- Front wall of the box that encloses a rock breaker's hammer. It faces the rock.
- Heights are from the top of the box's flange, and widths from the hammer's axis.
- The side walls' inner faces are 186 mm apart. Their front edges stand 110 mm ahead of the axis, and further near the flange.
- The wall fits under the flange at 20 mm and on the sole at 1,005 mm.
- Inside, a wear pad needs a flat face 93 mm ahead of the axis.
- A 10 mm spring pin must be driven out from the front, 75 mm to one side and 850 mm down.
- 10 kN sideways at the tool's tip, 1,810 mm down, loads the whole box. The hammer passes it on through wear pads on the side walls, from 45 to 975 mm down.
- Rock scrapes and strikes the outside.
- 60 a year.

Neighbours set the outline, so the plate is a plain rectangle, 186 × 985 mm. What remains open is its thickness and how closed it is.

Shear decides little. The tip lies far below the box, so the hammer levers between its pads. With pressure that changes evenly along them, it pushes one way about 800 mm down and the other way about 180 mm down. The lower push is 10 × (1,810 − 180) / (800 − 180) = 26 kN. Front and back wall share it, which gives 13,000 / (186 × 12) = 6 MPa. I take 12 mm for the rock that scrapes along it. With the inner face at 93 mm the outer face lies at 105, so the side walls' edges stand at least 5 mm proud and form a corner for the weld.

The plate has one opening, a 16 mm hole in line with the spring pin. It lets a drift through and keeps stones out. More openings here would let rock reach the hammer. It is laser-cut from S355, flat, with no bends.

CAD program (OpenSCAD, mm):

```openscad
// Case front.

$fn = 96;

HEAD_T = 20;
CASE_HALF = 105;
CASE_T = 12;
CASE_L = 1005;
CASE_IN = CASE_HALF - CASE_T;
RETAINER_AT = [-40, -850];
SPRING_PIN_Y = -75;
DRIFT_HOLE = 16;
eps = 0.01;

difference() {
    translate([-CASE_IN, -CASE_L, 0])
        cube([2 * CASE_IN, CASE_L - HEAD_T, CASE_T]);

    // the tool's spring pin is driven out through it
    translate([SPRING_PIN_Y, RETAINER_AT[1], -eps])
        cylinder(d = DRIFT_HOLE, h = CASE_T + 2 * eps);
}
```
